- Job: span the top of a treadmill's fall-arrest arch and carry the rope's fall stop in its middle.
- It is held on its front face by two end plates, 60 wide, centred 495 either side of the middle.
- The fall stop hangs on the rear face by two M8 bolts that pass through the bar, 22 either side of the middle and 6 above its axis. They run in steel sleeves of 14 outside diameter.
- A rope-wear plate is screwed underneath with M4 screws, 55 either side of the middle. An M4 earth screw is needed on top, 500 either side.
- Proof load: 4800 N in the middle, straight down or 14 degrees to the rear, with no lasting bend.
- Heads pass below: height 50 at most.
- One per machine, 100 machines a year.

Treated as a simple beam on supports 990 apart, the bar gets 4800 × 990 / 4 = 1.19 kN m. A box of 40 × 40 × 4 with its rounded corners has about 5800 mm³, so 205 MPa with the load straight down. With the pull 14 degrees to the rear both directions bend the corner, and it sees about 235. That rules out S235 and suits S355. The square section also gives flat faces to everything that is fixed to it.

It is sawn to 1040, so each end reaches 25 past the middle of its end plate.

The bolts would crush a hollow box, so two holes of 14.25 take sleeves that are welded in flush. At 6 above the axis they sit near the middle of the side walls and cost only about 5 % of the stiffness against a downward pull. The M4 threads are cut straight into the 4 mm walls, as their screws carry little.

The model, in CadQuery:

```python
"""Crossbar."""

import cadquery as cq

BEAM_WALL = 4
BAR = 40
BAR_L = 1040
BAR_Z = 2318
SLEEVE_D = 14  # through the crossbar, round the fall stop's bolts
BAR_PLATE_SCREW = 55
EARTH_X = 500
STOP_BOLT_X = 22
STOP_BOLT_Z = 2324
SIDES = (-1, 1)


def box_section(length, width, height, wall):
    outer = cq.Workplane("XY").box(length, width, height).edges("|X").fillet(wall + 2)
    inner = cq.Workplane("XY").box(length, width - 2 * wall, height - 2 * wall).edges("|X").fillet(2)
    return outer.cut(inner)


sleeve_holes = (
    cq.Workplane("XZ")
    .pushPoints([(s * STOP_BOLT_X, STOP_BOLT_Z - BAR_Z) for s in SIDES])
    .circle((SLEEVE_D + 0.25) / 2)
    .extrude(BAR / 2, both=True)
)
earth_holes = (
    cq.Workplane("XY", origin=(0, 0, BAR / 2))
    .pushPoints([(s * EARTH_X, 0) for s in SIDES])
    .circle(4 / 2)
    .extrude(-2 * BEAM_WALL)
)
plate_holes = (
    cq.Workplane("XY", origin=(0, 0, -BAR / 2))
    .pushPoints([(s * BAR_PLATE_SCREW, 0) for s in SIDES])
    .circle(4 / 2)
    .extrude(2 * BEAM_WALL)
)

bar = (
    box_section(BAR_L, BAR, BAR, BEAM_WALL)
    .cut(sleeve_holes)
    .cut(earth_holes)
    .cut(plate_holes)
)

result = bar
```
